The rear cover of a small tilting camera on a racing aircraft. It closes the housing and keeps the circuit board from moving. Datum: the housing's rear rim, on the lens axis, x sideways and y up.

- Rim: 27 x 26 mm outside, corners of 3 mm radius, wall 1.3 mm. A notch in the middle of the top wall is open at the rim, 9 mm wide there, and runs 10 mm forward, where it is 7.8 mm wide.
- The board's rear face lies 1.8 mm inside the rim. At its screws, its front rests on two bosses, 4.6 mm across, at (9.6, 9.1) and (-9.6, -9.1). These have pilots for 2.2 mm tapping screws, 9.5 mm long, that need about 5 mm of grip beyond the 1 mm board.
- A plug, 5 x 2.9 mm, stands 4.3 mm off the board's rear at (-4, 8) and must stay accessible.
- The board must not rattle, whatever the moulding tolerances.
- Vibration, dust and knocks.
- One per aircraft, 1,500 a year.

If the cover met the rim first, the board could be left loose. So the board is what stops the cover. Two corner posts, 2 mm high, reach the board 1.8 mm inside the rim and leave a gap of 0.2 mm at the rim itself. The screws go through these posts, so each clamps the board directly onto its boss, with nothing in between to bend.

A lip 1 mm high and 1 mm thick, 0.15 mm clear of the wall all round, centres the cover and covers the gap against dust. It doesn't close the notch in the housing's top wall: the lip reaches only 0.8 mm into its 10 mm, so dust can still get to the board there, and through the 0.3 mm round the plug. The image sensor is shut in by the lens holder. The rest of the board must get a conformal coating before it is fitted, with the plug, the lens holder and the screw seats masked. The plate is 1.3 mm thick. With the posts, that leaves the screws 5.2 mm in the bosses. Their holes are 2.3 mm, so the threads bite only in the housing.

A 5.6 x 3.5 mm opening lets the plug through, 0.3 mm clear on each side, and the plug stands 1 mm proud for fingers. The cover is moulded in ABS without slides.

The part in build123d (millimetres):

```python
"""Camera back. z = 0 is the plate's inner face, 0.2 mm behind the housing's rim, and +z points to the lens.
CASE_BACK, SENSOR_Z and BACK_Z are heights along the lens axis from the camera's tilt axis."""

from build123d import *

CASE = (27, 26)
CASE_R = 3
CASE_WALL = 1.3
CASE_BACK = -5.5
SENSOR_Z = -2.7
SENSOR_T = 1
CASE_SCREWS = [(9.6, 9.1), (-9.6, -9.1)]
CASE_BOSS = 4.6
BACK_HOLE = 2.3
BACK_T, BACK_LIP, BACK_Z = 1.3, 1, CASE_BACK - 0.2  # the back stands off the rim, so that its posts clamp the board
CAMERA_PLUG_AT = (-4, 8)
PLUG_PITCH = 1
PLUG_H = 2.9


def corner_bosses():
    """Round each case screw and out into its corner."""
    with BuildSketch() as bosses:
        with PolarLocations(0, 2):
            with Locations(tuple(v - CASE_BOSS / 2 for v in CASE_SCREWS[0])):
                RectangleRounded(2 * CASE_BOSS, 2 * CASE_BOSS, CASE_BOSS / 2, align=Align.MIN)
    return bosses.sketch


def plug_width(pins):
    return (pins + 1) * PLUG_PITCH + 1


lip = [side - 2 * CASE_WALL - 0.3 for side in CASE]
with BuildPart() as back:
    with BuildSketch():
        RectangleRounded(*CASE, CASE_R)
    extrude(amount=-BACK_T, taper=3)
    with BuildSketch():
        RectangleRounded(*lip, CASE_R - CASE_WALL)
        RectangleRounded(lip[0] - 2 * BACK_LIP, lip[1] - 2 * BACK_LIP, CASE_R - CASE_WALL - BACK_LIP, mode=Mode.SUBTRACT)
    extrude(amount=BACK_LIP)
    with BuildSketch():  # posts that press the sensor board down
        RectangleRounded(*lip, CASE_R - CASE_WALL)
        add(corner_bosses(), mode=Mode.INTERSECT)
    extrude(amount=SENSOR_Z - SENSOR_T - BACK_Z)
    with Locations(*CASE_SCREWS):
        Hole(BACK_HOLE / 2)
    with Locations(CAMERA_PLUG_AT):
        Box(plug_width(3) + 0.6, PLUG_H + 0.6, 2 * BACK_T, mode=Mode.SUBTRACT)

result = back.part
```
